A servo's last reduction is driven by this gear, which turns freely on a fixed 1.2 mm steel axle and loads the output wheel's teeth with 34 N at a rare stall, a third of that for long spells. With z = 0 at its underside, a 9-tooth pinion (module 0.3, shift +0.5, 3.54 mm over the tips) drives it from z = -0.2 to 2.15, and it drives a 23-tooth wheel (module 0.4, shift -0.5, 9.56 over the tips) between z = 2.2 and 6.2; both pairs have 20 degree teeth on 6.0 mm centres. Thrust faces lie at z = -0.05 and 6.4, the housing leaves a radius of 5.05 round the lower part and 2.11 above z = 3.1, and 500,000 gears a year go into greased trains in humid air.

The 34 N decides the material. On a seven-tooth pinion with a 4.0 mm working face I estimate 56 MPa at the tooth roots; acetal yields at 65, while damp nylon would already give way. So it is acetal, moulded with wheel and pinion in one.

The partners set 31 teeth of module 0.3 and 7 of module 0.4. The pinion's tips go out to 3.88 mm, which still clears the 2.11 mm housing radius by 0.17. It runs up to z = 6.35, past the whole face of its wheel, and leaves 0.05 of float at the top.

The wheel's own mesh carries only about 11 N, so 2.0 mm of face does there. The bore is 1.24 mm, with a lead-in below, and leaves 0.52 mm of rim under the pinion's roots. A recess 0.5 mm deep between hub and rim evens the section and keeps the gates off the thrust face.

The model, in build123d:

```python
"""Third gear."""

from math import acos, cos, pi, radians, sin, tan
from typing import NamedTuple
from build123d import *

EDGE_R = 0.3
TOP_SEAM = 16.0
LEAD_IN = 0.2
PRESSURE_ANGLE = 20
THINNING, ROOT_CLEARANCE, WHEEL_ROOT = 0.05, 0.2, 0.85  # in modules


class Teeth(NamedTuple):
    module: float
    count: int
    shift: float
    tip_r: float
    root_r: float
    thinning: float = THINNING


def mesh(module, pinion, wheel, shift, pinion_d, wheel_d, wheel_thinning=THINNING, clearance=ROOT_CLEARANCE):
    """A pinion and its wheel, with their tip diameters. Their shifts cancel, so the centres stay standard."""
    reach = module * ((pinion + wheel) / 2 - clearance)
    return Teeth(module, pinion, shift, pinion_d / 2, reach - wheel_d / 2), Teeth(module, wheel, -shift, wheel_d / 2, reach - pinion_d / 2, wheel_thinning)


STAGE_3 = mesh(0.3, 9, 31, 0.5, 3.54, 9.64)  # contact ratio 1.37, and 1.15 with the centres 0.07 wide
STAGE_4 = mesh(0.4, 7, 23, 0.5, 3.88, 9.56)  # contact ratio 1.20, and 1.03 with the centres 0.07 wide
BORE_PLAY = 0.04
FLOAT = 0.05
WHEEL_GAP = 0.2
GEAR_1_FACE, GEAR_2_FACE, GEAR_3_FACE = 0.9, 1.0, 2.0
OUTPUT_FACE = 4.0
GEAR_1_Z = TOP_SEAM + WHEEL_GAP
GEAR_2_Z = GEAR_1_Z + GEAR_1_FACE + WHEEL_GAP
GEAR_3_Z = GEAR_2_Z + GEAR_2_FACE + WHEEL_GAP
OUTPUT_Z = GEAR_3_Z + GEAR_3_FACE + WHEEL_GAP
WHEEL_TOP = OUTPUT_Z + OUTPUT_FACE
SOCKET_Z = WHEEL_TOP + WHEEL_GAP
GEAR_HUB_R, GEAR_RIM, RECESS = 1.8, 1.0, 0.25  # the gates lie in a recess of that share of the face, off the thrust faces
AXLE_D = 1.2
UP = (Align.CENTER, Align.CENTER, Align.MIN)


def level(z):
    return Plane.XY.offset(z)


def polar(r, angle):
    return r * cos(angle), r * sin(angle)


def gear_plan(teeth):
    """Involute teeth. A pinion has a tooth on +x and round roots; a wheel has a gap there, and its teeth flare into parabolic roots."""
    alpha, pitch = radians(PRESSURE_ANGLE), 2 * pi / teeth.count
    base, root, tip = teeth.module * teeth.count / 2 * cos(alpha), teeth.root_r, teeth.tip_r
    at_base = (pi / 2 + 2 * teeth.shift * tan(alpha) - teeth.thinning) / teeth.count + tan(alpha) - alpha
    is_pinion = teeth.shift > 0
    foot = base if is_pinion else max(base, root + WHEEL_ROOT * teeth.module)
    radii = [foot + (tip - foot) * (k / 4) ** 1.5 for k in range(5)]
    flank = [(r, at_base - tan(acos(base / r)) + acos(base / r)) for r in radii]
    with BuildSketch(mode=Mode.PRIVATE) as plan:
        with BuildLine():
            for n in range(teeth.count):
                middle = pitch * (n if is_pinion else n + 0.5)
                rising = [polar(r, middle - half) for r, half in flank]
                falling = [polar(r, middle + half) for r, half in reversed(flank)]
                Spline(*rising)
                RadiusArc(rising[-1], falling[0], -tip)
                Spline(*falling)
                root_curve = ThreePointArc if is_pinion else Spline
                root_curve(falling[-1], polar(root, middle + pitch / 2), polar(foot, middle + pitch - flank[0][1]))
        make_face()
    return plan.sketch


def lead_in(d, at, way=1):
    """The chamfer at a hole's mouth, as a cone to take away. way: 1 if the hole runs up from there."""
    with BuildPart(mode=Mode.PRIVATE) as cone:
        with Locations(Plane(at, z_dir=(0, 0, way))):
            Cone(d / 2 + LEAD_IN, d / 2 - LEAD_IN / 2, 1.5 * LEAD_IN, align=UP)
    return cone.part


def web_recess(wheel, depth):
    """The ring that is cored out of a wheel's underside, between hub and rim"""
    with BuildPart(mode=Mode.PRIVATE) as ring:
        with BuildSketch():
            Circle(wheel.root_r - GEAR_RIM)
            Circle(GEAR_HUB_R, mode=Mode.SUBTRACT)
        extrude(amount=depth)
        fillet(ring.edges().group_by(Axis.Z)[-1], min(0.9 * depth, EDGE_R))
    return ring.part


wheel = STAGE_3[1]
pinion = STAGE_4[0]
face = GEAR_3_FACE
height = SOCKET_Z - FLOAT - GEAR_3_Z
shaft_d = AXLE_D

with BuildPart() as gear:
    with BuildSketch():
        add(gear_plan(wheel))
    extrude(amount=face)
    with BuildSketch(level(face)):
        add(gear_plan(pinion))
    extrude(amount=height - face)
    add(web_recess(wheel, RECESS * face), mode=Mode.SUBTRACT)
    Cylinder((shaft_d + BORE_PLAY) / 2, height, align=UP, mode=Mode.SUBTRACT)
    add(lead_in(shaft_d + BORE_PLAY, (0, 0, 0)), mode=Mode.SUBTRACT)

result = gear.part
```
